This rear shell closes the card reader on a toy robot's chest and carries it on the torso, while a child pushes cards down into it with up to 3 N. From the reader's face (X across, Y up, depth behind it), the front shell's rim lies at depth 13, 68 mm wide from Y -15 to 64, with 2.3 mm screw bosses at (±30, 3) and (±30, 50); a 1.2 mm circuit board with holes at (±22, 12) has its back at depth 10.4, and the card's bed, to be propped near its edges, has its back at 8.5. The torso offers screws from inside at (±13, 42), on pads at depth 28.7, and an opening at (0, 23), depth 32.8, for a lead whose plug needs 11.6 x 5.6 mm; its collar, 49 mm wide there, stands out to depth 22.1 at Y 60; the base's front slope runs from Y -11.8 at depth 12.6 to Y 12.8 at depth 33.3, and 100,000 are needed a year.

The part joins five neighbours at different depths, which suits one ABS moulding with posts drawn along the depth. The main wall is 2 mm thick and lies at depth 22, 0.1 mm clear of the torso's collar.

Below, the shell flares to depth 31.5 and stops 0.1 mm above the base's slope. The two torso screws carry the push on a card until the shell gives that much; then the base takes a share. Alone they have little to do: 3 N, 22 mm ahead of the chest pads, pries on the posts' 3 mm radius and pulls each screw with 11 N. Those screws enter 6 mm posts that end on the chest pads.

Four wells for the front's screws reach up to the seam, so no screw shows from the front. Two 4.8 mm posts hold the board, and four 3 mm posts prop the card's bed, which would otherwise bend under a child's finger in the window.

The lead runs through a walled duct, 11.6 x 5.6 mm inside, that ends just short of the chest. Lips along the flanks line up the seam, and 1 mm coves round the room's floor help the plastic flow and spare the corners in a drop.

The part in CadQuery (millimetres):

```python
"""Reader back. X across and Y up the reader's face, Z out of it, so that depths behind the face are negative Z."""

import math
import cadquery as cq

WALL = 2
RIB = 1.2
DRAFT = 1
FINE_DRAFT = 0.6
COVE = 1
LIP_HEIGHT = 1.2
BOSS_D, PILOT_D, CLEAR_D = 4.8, 1.9, 2.6
WELL_D, WELL_FLOOR = 4.8, 1.6
BASE_TOP = 57.2
POD_FRONT = -51.5
SLOPE_TOP, SLOPE_FOOT = (-26.5, BASE_TOP), (POD_FRONT, 37)
CHEST_DEPTH = 25
READER_AT, READER_LEAN = (0, -61.6, 51), 11
READER_HALF = 34
READER_TOP = 64
READER_BOTTOM = -12.5
READER_BELLY = 2.6
READER_CORNER = 11
READER_SEAM = 13
READER_DEPTH = 22
READER_TOE = 31.5
WINDOW_Y = 30.5
CARD_BED = -6.7
READER_SCREWS = [(30, 3), (-30, 3), (30, 50), (-30, 50)]
READER_POSTS, READER_DUCT, DUCT = [(13, 42), (-13, 42)], (0, 23), (11.6, 5.6)  # the duct passes a JST ZHR-6 plug
BED_THICK = 1.8
BED_POSTS = [(23, 24), (-23, 24), (23, 54), (-23, 54)]
SENSOR_HEIGHT = 1.5
SENSOR_GAP = 1
THIN_BOARD = 1.2
READER_BOARD_Z = CARD_BED - SENSOR_GAP - SENSOR_HEIGHT - THIN_BOARD
READER_HOLES = [(22, 12), (-22, 12)]


def slope(degrees):
    return math.tan(math.radians(degrees))


def rect(x0, x1, y0, y1, radius=0):
    return [(x0, y0, radius), (x1, y0, radius), (x1, y1, radius), (x0, y1, radius)]


def centred(width, height, at=(0, 0), radius=0):
    return rect(at[0] - width / 2, at[0] + width / 2, at[1] - height / 2, at[1] + height / 2, radius)


def both_sides(half):
    """An outline that is symmetric about Y, from its half at +X."""
    return [*half, *((-c[0], *c[1:]) for c in reversed(half) if c[0])]


def outline(corners, z=0, inset=0):
    """A closed wire of lines and arcs at height z, moved inward by inset."""
    points = [cq.Vector(c[0], c[1], z) for c in corners]
    ways = [(b - a).normalized() for a, b in zip(points, points[1:] + points[:1])]
    hand = math.copysign(1, sum(a.cross(b).z for a, b in zip(points, points[1:] + points[:1])))
    runs = []
    for corner, point, before, after in zip(corners, points, ways[-1:] + ways, ways):
        point = point + cq.Vector(0, 0, hand).cross(before + after) * (inset / (1 + before.dot(after)))
        if len(corner) < 3 or not corner[2]:
            runs.append([point])
            continue
        turn = math.atan2(before.cross(after).z, before.dot(after))
        radius = max(corner[2] - inset * math.copysign(1, turn * hand), 0.3)
        reach, sag = radius * math.tan(abs(turn) / 2), radius * (1 / math.cos(turn / 2) - 1)
        runs.append([point - before * reach, point + (after - before).normalized() * sag, point + after * reach])
    edges = []
    for run, following in zip(runs, runs[1:] + runs[:1]):
        if len(run) > 1:
            edges.append(cq.Edge.makeThreePointArc(*run))
        edges.append(cq.Edge.makeLine(run[-1], following[0]))
    return cq.Wire.assembleEdges(edges)


def prism(corners, z0, z1, inset=0, draft=FINE_DRAFT):
    """An outline drawn from z0 to z1, narrowing by the draft."""
    wires = [outline(corners, z0, inset), outline(corners, z1, inset + abs(z1 - z0) * slope(draft))]
    return cq.Workplane(obj=cq.Solid.makeLoft(wires, True))


def plate(corners, z0, z1, inset=0):
    return cq.Workplane(obj=cq.Solid.extrudeLinear(outline(corners, z0, inset), [], cq.Vector(0, 0, z1 - z0)))


def rib(corners, z0, z1):
    """A drafted rib from its root z0 to its tip z1, where it has that outline."""
    return prism(corners, z0, z1, -abs(z1 - z0) * slope(FINE_DRAFT))


def placed(solid, points):
    return cq.Workplane("XY").pushPoints(points).eachpoint(lambda loc: solid.moved(loc))


def pegs(points, d, z0, z1):
    """Round bosses from their root z0 to their tip z1, where they are d across."""
    height = abs(z1 - z0)
    cone = cq.Solid.makeCone(
        d / 2 + height * slope(FINE_DRAFT), d / 2, height, cq.Vector(0, 0, z0), cq.Vector(0, 0, z1 - z0)
    )
    return placed(cone, points)


def turned(profile, points):
    """A profile of (radius, z) revolved about Z."""
    solid = cq.Workplane("XZ").polyline(profile).close().revolve(360, (0, 0, 0), (0, 1, 0)).val()
    return placed(solid, points)


def pilots(points, mouth, bottom):
    """Cored holes with a lead-in, for thread-forming screws."""
    lead = math.copysign(0.3, bottom - mouth)
    taper = abs(mouth - bottom) * slope(FINE_DRAFT)
    return turned(
        [(0, mouth), (PILOT_D / 2 + 0.3, mouth), (PILOT_D / 2, mouth + lead), (PILOT_D / 2 - taper, bottom), (0, bottom)],
        points,
    )


def wells(points, mouth, end):
    """The counterbore and hole for a screw that leaves its moulding at end."""
    way = math.copysign(1, mouth - end)
    seat = end + way * WELL_FLOOR
    return turned(
        [
            (0, end - way * 2),
            (CLEAR_D / 2, end - way * 2),
            (CLEAR_D / 2, seat),
            (WELL_D / 2, seat),
            (WELL_D / 2 + abs(mouth - seat) * slope(FINE_DRAFT), mouth),
            (0, mouth),
        ],
        points,
    )


def post_end(at):
    """How far behind the reader's face a post meets the outside of the chest."""
    lean = math.radians(READER_LEAN)
    return (-CHEST_DEPTH - 0.4 - READER_AT[1] - at[1] * math.sin(lean)) / math.cos(lean)


READER_OUTLINE = both_sides([
    (0, READER_BOTTOM - READER_BELLY, 150),
    (READER_HALF, READER_BOTTOM, READER_CORNER),
    (READER_HALF, READER_TOP, READER_CORNER),
])


def on_reader(y, z):
    """A point of the robot's side view as (depth behind the reader's face, height up that face)."""
    lean = math.radians(READER_LEAN)
    dy, dz = y - READER_AT[1], z - READER_AT[2]
    return dy * math.cos(lean) - dz * math.sin(lean), dy * math.sin(lean) + dz * math.cos(lean)


def reader_back_body(inset=0):
    """The reader's back flares into a foot that ends 0.1 mm above the base's front slope."""
    (d0, y0), (d1, y1) = (on_reader(y, z + 0.1) for y, z in (SLOPE_FOOT, SLOPE_TOP))

    def on_slope(depth):
        return depth, y0 + (depth - d0) * (y1 - y0) / (d1 - d0)

    toe = on_slope(READER_TOE)
    side = [
        on_slope(2),
        (*toe, WALL + COVE + 0.1 if inset == WALL else 0.8),
        (READER_DEPTH, toe[1] + 3, 4),
        (READER_DEPTH, READER_TOP + 9),
        (2, READER_TOP + 9),
    ]
    across = plate(side, -50, 50, inset).rotate((0, 0, 0), (0, 1, 0), 90)
    return prism(READER_OUTLINE, -READER_SEAM, -35, inset, DRAFT).intersect(across)


def is_root(edge):
    middle = edge.positionAt(0.5)
    return (
        middle.z < -READER_SEAM - 0.1
        and (abs(middle.x) > 1 or middle.y > WINDOW_Y)
        and abs(edge.tangentAt(0.5).z) < 0.99
    )


def reader_back_room():
    return reader_back_body(WALL).edges().filter(is_root).fillet(COVE)


def reader_lip():
    """The inner half of the side walls, carried past the seam."""
    return (
        plate(READER_OUTLINE, -READER_SEAM - 0.5, -READER_SEAM + LIP_HEIGHT, WALL / 2 + 0.05)
        .cut(plate(READER_OUTLINE, -READER_SEAM - 1, -READER_SEAM + 2, WALL - 0.03))
        .intersect(plate(rect(-40, 40, 10.2, 58), -20, 0))
    )


def duct_outline(wall=0):
    return centred(DUCT[0] + 2 * wall, DUCT[1] + 2 * wall, READER_DUCT, 1 + wall)


inside = WALL - READER_DEPTH
post_tip = -post_end(READER_POSTS[0])
under_skin = reader_back_body(WALL / 2)

result = (
    reader_back_body()
    .cut(reader_back_room())
    .union(reader_lip())
    # Screw tubes and board bosses, trimmed to stay under the skin
    .union(under_skin.intersect(pegs(READER_SCREWS, WELL_D + 2 * RIB, -35, -READER_SEAM)))
    .union(under_skin.intersect(pegs(READER_HOLES, BOSS_D, -35, -READER_SEAM)))
    .union(
        cq.Workplane("XY", origin=(0, 0, -READER_SEAM))
        .pushPoints(READER_HOLES)
        .circle(BOSS_D / 2)
        .extrude(READER_BOARD_Z + READER_SEAM)
    )
    .union(pegs(BED_POSTS, 3, inside - 1, CARD_BED - BED_THICK))
    .union(pegs(READER_POSTS, 6, inside - 1, post_tip))
    .union(pegs(READER_POSTS, BOSS_D, inside - 1, inside + 3))
    .union(rib(duct_outline(1.4), inside - 1, -post_end(READER_DUCT) + 0.6))
    .cut(wells(READER_SCREWS, -35, -READER_SEAM))
    .cut(pilots(READER_HOLES, READER_BOARD_Z, READER_BOARD_Z - 9))
    .cut(pilots(READER_POSTS, post_tip, inside + 1.6))
    .cut(rib(duct_outline(), inside + 1, -40))
)
```
